Users of a bench-top wire bonder hang small attachments on the front of its column cover. They slide them over two pins and clamp them with a knob. The part wanted here carries pins and knob.

Datum: the cover's front face, midway between two M4 nuts that sit behind it.

- The nuts are at 38 mm left and right, behind 4 mm of plastic cover and 2 mm of steel bracket.
- Two dowel pins, 5 x 24 mm, stand 20 mm left and right and 2 mm up. Their tips are 25 mm ahead of the cover.
- The knob has an M5 stud, 8 mm long, in the middle and 2 mm up.
- Attachments need a flat face to bear on, with nothing standing out but pins and knob.
- The cover is flat for 46.6 mm to either side. A window begins 10 mm below the datum.
- Assumed load: 10 N, acting 50 mm ahead of the cover.
- Dry room, handled daily; 150 pieces a year.

A plain bar, 92 x 18 x 9 mm, does this job. It stays within the flat of the cover and ends 1 mm above the window. It is milled from 6061 flat bar and anodised, since hands touch it every day.

The thickness follows from pins and knob. With 9 mm, each pin is pressed in over 8 mm and stands out 16 mm, and the 8 mm stud finds a full thread without reaching the cover. The pin holes are 4.98 mm, 0.02 under the pins.

Two M4 screws hold the bar. Their heads are 4 mm high and lie in 8 mm counterbores 4.5 mm deep, so the front stays flat for the attachment. The 4.5 mm left under each head clamps cover and bracket together.

The load tips the bar about its lower edge, 9 mm below the screws: 10 x 50 / 9 = 56 N, shared by two M4 screws, which is little.

The model, in CadQuery:

```python
"""Accessory bar.

The datum on the cover's front face lies at x = 0, y = 86, z = 329. -y points to the user, z up.
"""

import cadquery as cq

SIDES = (-1, 1)
CLEARANCE = 4.5  # M4
PRESS = 0.02  # the pin holes are reamed this much under the pins' size
COVER_FRONT = 86
BAR_HALF = 46
BAR_FRONT = 77
BAR_Z = 329
BAR_PINS, BAR_KNOB = [(side * 20, 2) for side in SIDES], (0, 2)
BAR_WEB = 4.5
BAR_SCREWS = [(side * 38, 0) for side in SIDES]

bar = (
    cq.Workplane("XZ", origin=(0, BAR_FRONT, BAR_Z))
    .rect(2 * BAR_HALF, 18)
    .extrude(BAR_FRONT - COVER_FRONT)
    .pushPoints(BAR_PINS)
    .hole(5 - PRESS)
    .pushPoints([BAR_KNOB])
    .hole(5)
    .pushPoints(BAR_SCREWS)
    .cboreHole(CLEARANCE, 8, COVER_FRONT - BAR_WEB - BAR_FRONT)
)

result = bar
```
